When a driverless truck backs into something, its rear plate takes the knock. This part stands behind that plate and leads the force into the chassis.

Datum: x forward from the plate's front face, y from the truck's middle, z from the floor.
- Rear plate: 8 thick, with holes of 11 at y = 165, z = 58 and 160. M10 screws reach 17 past it.
- Castor shelf: underside at z = 200, from x = 0 forward.
- Bulkhead: rear face at x = 353. A leg's solid end sits in front of it, at y 160 to 220, z 20 to 80.
- Drive unit: sweeps a radius of 126 about x = 218, y = 0.
- Castor: sweeps a radius of 99 about x = 208, y = 290.
- Force: the truck can push with 3 kN at any height of the plate; knocks come on top.
- Keep 20 clear of the floor. 120 a year, both sides.

Only a lane between y = 126 and 191 is free at the wheels, so the strut is a flat plate on edge, 20 thick, centred at 165. That leaves 29 to the drive unit's sweep and 16 to the castor's.

It is an L cut by laser from S355. The post, 45 deep, backs the rear plate from the shelf down. The chord, 35 high at z = 40 to 75, runs on to the bulkhead and meets it where the leg's end backs 15 of its 20 mm, so a knock does not bend the bulkhead on its own. A push of 3 kN midway up the post gives 3,000 x 143 / 4 / 6,750 = 16 MPa, which leaves a large reserve for shocks. A radius of 40 eases the corner between post and chord.

Two blind M10 holes, 20 deep, are drilled and tapped through a jig after welding, because the rear plate must fit both struts at once. The long edges are brushed by hand.

The model, in build123d:

```python
"""Bumper strut. Its post backs the rear plate from the castor shelf down; its chord leads a knock between castor and drive wheel to the root of a leg.
The origin is on the floor, in the middle of the strut's thickness, 8 forward of the rear plate's front face."""

import math
from build123d import *

REAR = -20
PANEL_T = 4
BULKHEAD_X = 345
SHELF_Z = 200
REAR_PLATE_T = 8
STRUT_T = 20
STRUT_Z = (40, 75)
STRUT_POST = 45
STRUT_SCREW_Z = (58, 160)
REAR_PLATE_X = REAR + PANEL_T
PITCH = {3: 0.5, 4: 0.7, 5: 0.8, 6: 1, 8: 1.25, 10: 1.5, 12: 1.75, 16: 2}
EDGE_BREAK, LEAST_WAY = 0.3, 15  # on cut edges that a hand meets, and on cable ways from this size up
X = Vector(1, 0, 0)
Z = Vector(0, 0, 1)


def tan(angle):
    return math.tan(math.radians(angle))


def contour(corners, plane=Plane.XY):
    """A sketch through corners (u, v) or (u, v, radius)."""
    points = [c[:2] for c in corners]
    turn = sum(a[0] * b[1] - b[0] * a[1] for a, b in zip(points, points[1:] + points[:1]))
    with BuildSketch(plane) as outline:
        Polygon(*points[::1 if turn > 0 else -1], align=None)
        for u, v, radius in (c for c in corners if len(c) > 2):
            fillet(outline.vertices().sort_by_distance((u, v, 0))[0], radius)
    return outline.sketch


class Turned(BasePartObject):
    """A profile of (radius, height) revolved about an axis through a point."""

    def __init__(self, profile, way=Z, at=(0, 0, 0), mode=Mode.ADD):
        section = Face(Wire.make_polygon([(r, 0, h) for r, h in profile]))
        super().__init__(Solid.revolve(section, 360, Axis.Z).transform_shape(Plane(at, z_dir=way).reverse_transform), mode=mode)


class BlindHole(Turned):
    """A drilled hole with its point; a tapped one is drilled three pitches deeper than its thread."""

    def __init__(self, diameter, depth, way, at, pitch=0):
        core, deep = round(diameter - pitch + 0.001, 1) / 2, depth + 3 * pitch
        wall = [(diameter / 2, depth), (core, depth)] if pitch else []
        super().__init__([(0, 0), (diameter / 2, 0), *wall, (core, deep), (0, deep + core / tan(59))], way, at, Mode.SUBTRACT)


def break_edges(sheet, thickness, size):
    """Chamfers outline and openings on both faces of a plate or a folded sheet; with size 0 it stays as the laser leaves it."""
    normals = {}
    for face in sheet.faces():
        for edge in face.edges():
            normals.setdefault(edge, []).append(face.normal_at(edge @ 0.5))
    screw_hole = lambda edge: edge.is_closed and edge.length / math.pi < max(thickness, LEAST_WAY)
    rims = [edge for edge, n in normals.items() if n[0].dot(n[-1]) < 0.5 and not screw_hole(edge) and abs(edge.length - thickness) > 0.01]
    if size:
        chamfer(rims, size)


edge_break = EDGE_BREAK

rear, (low, top) = REAR_PLATE_X + REAR_PLATE_T, STRUT_Z
with BuildPart() as strut:
    extrude(contour([(rear, low), (BULKHEAD_X, low), (BULKHEAD_X, top), (rear + STRUT_POST, top, 40), (rear + STRUT_POST, SHELF_Z), (rear, SHELF_Z)], Plane.XZ),
            STRUT_T / 2, both=True)
    for z in STRUT_SCREW_Z:
        BlindHole(10, 20, X, (rear, 0, z), PITCH[10])
    break_edges(strut, STRUT_T, edge_break)

result = strut.part
```
